We need the piece that holds the guide bush of a gas spring and stops its rod at the end of the outward stroke.

Take the cylinder's internal ledge as datum. The ledge is 27 mm inside, in a 30.5 mm bore. A screwed cap comes down to 2.8 mm above it and clamps your part there, on a ring from 26.4 to 30.1 mm. Above that the cap has a 25.4 mm bore, which must centre you. A seal hangs in the same bore, and its lips begin 15.0 mm above the datum.

The bush is bronze, 19.05 x 22.225 x 12.7 mm, and sold 0.06 oversize for pressing in. The rod is 19.05 mm; its 24 mm head strikes you from below, level with the ledge. At the highest gas pressure, 543 bar, it pushes with 15.5 kN. It works in oily nitrogen. Make 4,000 a year.

Two diameters must agree here: the bush's seat and the spigot that centres it in the cap. I turn both in one chucking, from 42CrMo4. Nothing plates it, since it lives in oil and nitrogen.

The flange is 30.2 mm wide and 2.8 thick, to fill the clamped gap. The part is 14.3 mm long, so it ends 0.7 mm short of the seal's lips. That length holds the whole bush above a 1.6 mm lip, which stops it when it is pressed in. The lip's bore is 19.5 mm and clears the rod.

The spigot is cut to 25.34 mm. The pressed bush swells it by about 0.02, which leaves 0.04 of play.

The rod's head lands on about 126 mm² of flat face, so 15.5 kN gives 123 MPa. Spread evenly, 9.4 kN of that falls on the 1.6 mm lip, and shears it at 9,400/(π × 22.2 × 1.6) = 84 MPa.

CAD program (OpenSCAD, mm):

```openscad
// Bearing cap.

$fn = 96;

INCH = 25.4;
CHAMFER = 0.5;
EDGE = 0.2;
PLAY = 0.04;  // comes off the spigot
BUSH_D = 0.875 * INCH;
BUSH_L = 0.5 * INCH;
BUSH_TIGHT = 0.06;
GLAND_D = INCH;
FLANGE_D = 30.2;
FLANGE_T = 2.8;
BEARING_L = 14.3;
BEARING_LIP_D = 19.5;
SPIGOT_D = GLAND_D - PLAY - BUSH_TIGHT / 3;  // the bush swells it by a third of its interference
BEARING_OUTSIDE = [[SPIGOT_D - 2 * EDGE, BEARING_L], [SPIGOT_D, BEARING_L - EDGE], [SPIGOT_D, FLANGE_T],
                   [FLANGE_D, FLANGE_T], [FLANGE_D, EDGE], [FLANGE_D - 2 * EDGE, 0]];
BEARING_INSIDE = [[BUSH_D + 2 * EDGE, BEARING_L], [BUSH_D, BEARING_L - CHAMFER], [BUSH_D, BEARING_L - BUSH_L],
                  [BEARING_LIP_D, BEARING_L - BUSH_L], [BEARING_LIP_D, EDGE], [BEARING_LIP_D + 2 * EDGE, 0]];

function reversed(points) = [for (i = [len(points) - 1 : -1 : 0]) points[i]];

// A closed half section through [diameter, z] points, to be revolved about z.
module outline(points) {
    polygon([for (p = points) [p[0] / 2, p[1]]]);
}

rotate_extrude()
    outline(concat(BEARING_OUTSIDE, reversed(BEARING_INSIDE)));
```
